This screw is the pivot of a swinging mower blade. It holds the blade under a plastic disc that spins at 3,000 rpm, and the owner removes it to change the blade.

- The blade is 0.6 mm thick with a Ø6.4 hole, and must swing freely when the screw is fully tight.
- The disc has a brass M4 insert, 6 mm long, flush with the flat face of its boss. The boss is 8.5 mm high, and its hole goes right through.
- A fixed shield ends 4 mm below the blade's underside. Nothing should hang lower.
- The blade pulls sideways with 17 N; allow 300 N when it hits a stone.
- Wet grass and soil, which pack into anything open.
- 60,000 a year, plus spares.

To be tight and still let the blade swing, the screw needs a shoulder that seats on the boss. I make it Ø6 and 1.4 mm high, which leaves the 0.6 mm blade 0.8 mm of free height and 0.4 mm in its hole.

The head is Ø10, wide enough to hold the blade, and 2.4 mm thick, so it stays above the shield's edge. It takes a 3 mm hexagon key. The socket is 2.2 mm deep, and the solid shoulder above it keeps the head strong.

Under the shoulder, a Ø3.1 neck lets the thread run out and the shoulder seat flat. With 300 N at the blade's middle, 2.5 mm from the neck's far end, that neck would see about 750 / 2.9 = 260 MPa even without help from the seated shoulder. Cold-worked stainless 304 carries that.

The M4 thread ends 7 mm beyond the boss face, through the whole insert and 1.5 mm short of the boss's other end. Heading and rolling make the shape from wire almost without waste.

Stone hits and the swinging blade can work the screw loose, and it would then throw the blade. Liquid thread lock from the factory would hold only until the first blade change breaks its bond, and a plain spare would then have only its tightness to keep it in. Every screw, spares too, therefore gets a nylon locking patch, fused onto the rolled thread from 2 to 5.5 mm beyond the boss face. All of the patch grips inside the insert, and the bare 1.5 mm at the tip, two turns of the thread, lets the owner start the screw by hand. The patch wears, so the owner fits a new screw with each new blade.

The part in CadQuery (millimetres):

```python
"""Blade screw. z = 0 is the face of the head, on which the blade lies."""

import math
import cadquery as cq

BLADE_SCREW = [(0, -2.4), (4.6, -2.4), (5, -2), (5, 0), (3, 0), (3, 1.4), (1.55, 1.4), (1.55, 2.8), (2, 2.8), (2, 8), (1.5, 8.4), (0, 8.4)]  # M4, with a relief under the shoulder; nylon locking patch from z = 3.4 to 6.9
BLADE_SOCKET = (3, 2.2)  # across flats, deep

screw = cq.Workplane("XZ").polyline(BLADE_SCREW).close().revolve(360, (0, 0), (0, 1))

corner = BLADE_SOCKET[0] / 2 / math.cos(math.pi / 6)
hexagon = [(corner * math.cos(i * math.pi / 3), corner * math.sin(i * math.pi / 3)) for i in range(6)]
socket = (
    cq.Workplane("XY", origin=(0, 0, BLADE_SCREW[0][1]))
    .polyline(hexagon)
    .close()
    .extrude(BLADE_SOCKET[1])
)

result = screw.cut(socket)
```
